A delivery robot's 9 kg battery is lowered onto its base plate from above and must not slide. Straps hold it down; your part keeps it in place sideways.

Datum is the battery's centre on the plate's upper face. The battery is 260 x 120 mm, its underside is 8 mm above the plate, and its long lower edges are rounded to 4 mm. Leave 1 mm of play all round. There are four locating points on the long sides, 65 mm either side of the centre, and one at each end, 28 mm forward of the centre. Behind the battery the steel plate ends 66 mm from the centre, so only 6 mm is left there.

Allow 70 N for the hardest stop, and let one point take it all. One shape should serve all six places: 1,200 a year.

A 30 mm length sawn from 25 x 25 x 3 mm angle does the whole job: one leg is welded to the plate and the other stands against the battery. S235 welds to the base plate and is coated with it.

The narrow rear strip settles the section. There the foot can't point outward, so the stop is turned round and its foot lies under the battery. At 3 mm thick it stays 5 mm clear of the underside. At the other places the foot points away.

The upright reaches 25 mm above the plate. The battery's flat side starts at 12 mm, above its rounded edge, which leaves 13 mm of contact. With 70 N at the very top, the root sees 70 x 22 / 45 = 34 MPa. Nothing needs drilling or bending.

The part in OpenSCAD (millimetres):

```openscad
// Battery stop.
//
// The origin is on the plate's upper face, at the middle of the angle's outer corner, not at the battery's centre.
// The foot points to +y and the upright to +z.

$fn = 96;

battery_stop = [25, 3, 30];

module battery_stop() {
    leg = battery_stop[0];
    t = battery_stop[1];
    long = battery_stop[2];

    rotate([90, 0, 90])
        linear_extrude(height = long, center = true)
            polygon([[0, 0], [leg, 0], [leg, t], [t, t], [t, leg], [0, leg]]);
}

battery_stop();
```
